The rear wheels of a show buggy have a plain inner rim, and this bright outer face closes it and clamps the tyre. Two are needed.

Datum: wheel axis, and the wheel's middle plane with z outward.

1. Inner rim: bore 82 mm, clamping edge at z = 30.9. Its web lies at z = 6 to 8.5. Its hub is 15 mm in diameter and ends at z = 14.
2. Five 2.2 x 9.5 mm screws come through the web from behind, on a 28 mm radius.
3. Tyre: a hollow rubber one, 70 mm wide. Its outer bead is 3.5 mm thick with a 78.2 mm bore.
4. The bead carries the drive, up to 0.63 N m per wheel, and must not slip.
5. The axle's end reaches z = 21; a socket for a 7 mm nut has to get to it with the face on.
6. Nothing may stand beyond the tyre at z = 35.
7. Mirror-like metallic look.

The look sets the process. A resin print comes out smooth enough for chrome paint, where a powder print would show its grain.

The drive torque puts 0.63 / 0.04 = 16 N round the bead. To hold it by friction, the face has a lip 85 mm across whose inner side stands at z = 33.5. With the rim's edge at 30.9 this leaves 2.6 mm for a 3.5 mm bead, so the five screws squeeze the rubber by 0.9 mm. The bead seats on an 80 mm land, which stretches it slightly. Just inside, an 81.6 mm shoulder centres the face in the rim's bore.

The lip's root sets the size of the front opening. The squeezed rubber presses with about 1 MPa over a width of 2 mm, so 2 N on each millimetre of lip, some 2 mm out from the root. An opening of 80.6 mm at z = 35 and 78 mm at z = 33.5 would leave a neck of only 0.76 mm between its slope and the bead's land. That would make 6 x 2 x 2 / 0.76² = 42 MPa for as long as the tyre is on, at a sharp corner in brittle resin, which can creep or crack there and let the bead go. So the opening is 76 mm at z = 35 and 74 mm at z = 33.5. The root has the lip's full 1.5 mm, and the stress is 6 x 2 x 2 / 1.5² = 11 MPa.

Five spokes lie over the five screws. Bosses of 5.5 mm fill the space between web and spokes and give the screws 7 mm of thread. The middle is an open ring with a 15.4 mm bore: it slips over the hub and lets the socket reach the nut. The outer edge ends at z = 35.

The part in build123d (millimetres):

```python
"""Rear rim face."""

from collections import namedtuple
from build123d import *

CUT = Mode.SUBTRACT
HANGING = (Align.CENTER, Align.CENTER, Align.MAX)
DOWN = (0, 0, -1)
SMALL_PILOT = 1.7


def facing(point, way, across=None):
    """A place whose z axis points along way."""
    return Location(Plane(origin=point, x_dir=across, z_dir=way))


Wheel = namedtuple("Wheel", "radius width seat rows pitch")
REAR_WHEEL = Wheel(65, 70, 40, 44, 9.5)
BEAD_W = 3.5
LIP_T = 1.5
SPOKES, SPOKE_SCREW_INSET, WEB_Z, HUB_D = 5, 12, (6, 8.5), 15


def holes(places, d, depth):
    with Locations(*places):
        Cylinder(d / 2, depth, align=HANGING, mode=CUT)


def bosses(places, d, start, end):
    """Round bosses under screws, from start to end below their heads."""
    with Locations(*(place * Pos(Z=-start) for place in places)):
        Cylinder(d / 2, end - start, align=HANGING)


def turned(profile, mode=Mode.ADD):
    """A polygon of (radius, z), revolved about z."""
    with BuildSketch(Plane.XZ) as sketch:
        Polygon(*profile, align=None)
    revolve(sketch.sketch, Axis.Z, mode=mode)


def whole(half):
    """A symmetrical outline from its half with positive first coordinates."""
    return [*half, *((-p[0], *p[1:]) for p in reversed(half) if p[0])]


def rim_screws(wheel):
    return [Rot(Z=k * 360 / SPOKES) * facing((wheel.seat - SPOKE_SCREW_INSET, 0, WEB_Z[0]), DOWN) for k in range(SPOKES)]


wheel = REAR_WHEEL

h, r, base = wheel.width / 2, wheel.seat, WEB_Z[1]
bead = h - LIP_T - BEAD_W
with BuildPart() as face:
    turned([(r + 2.5, h - LIP_T), (r + 2.5, h - 0.5), (r + 2, h), (r - 2, h), (r - 3, h - 1.5), (r - 4.5, h - 9), (r - 4.5, base), (r - 2.5, base), (r - 2.5, bead - 6), (r + 0.8, bead - 2), (r + 0.8, bead - 0.2), (r, bead - 0.2), (r, h - LIP_T)])  # the opening stays well inside the bead's land, so the lip's root keeps its full thickness
    turned([(HUB_D / 2 + 0.2, base), (HUB_D / 2 + 3, base), (HUB_D / 2 + 3, h - 6), (HUB_D / 2 + 1.8, h - 4), (HUB_D / 2 + 0.2, h - 4)])
    with BuildPart(mode=Mode.PRIVATE) as spoke:
        for x, half, top in ((HUB_D / 2 + 1.5, 4.5, h - 5.5), (r - 3.4, 3.6, h - 8)):
            with BuildSketch(Plane.YZ.offset(x)):
                Polygon(*whole([(half, base + 3), (half, top - 2.5), (half - 2.5, top)]), align=None)
        loft()
    with PolarLocations(0, SPOKES):
        add(spoke.part)
    bosses(rim_screws(wheel), 5.5, WEB_Z[1] - WEB_Z[0], 8)
    holes(rim_screws(wheel), SMALL_PILOT, 10.5)

result = face.part
```
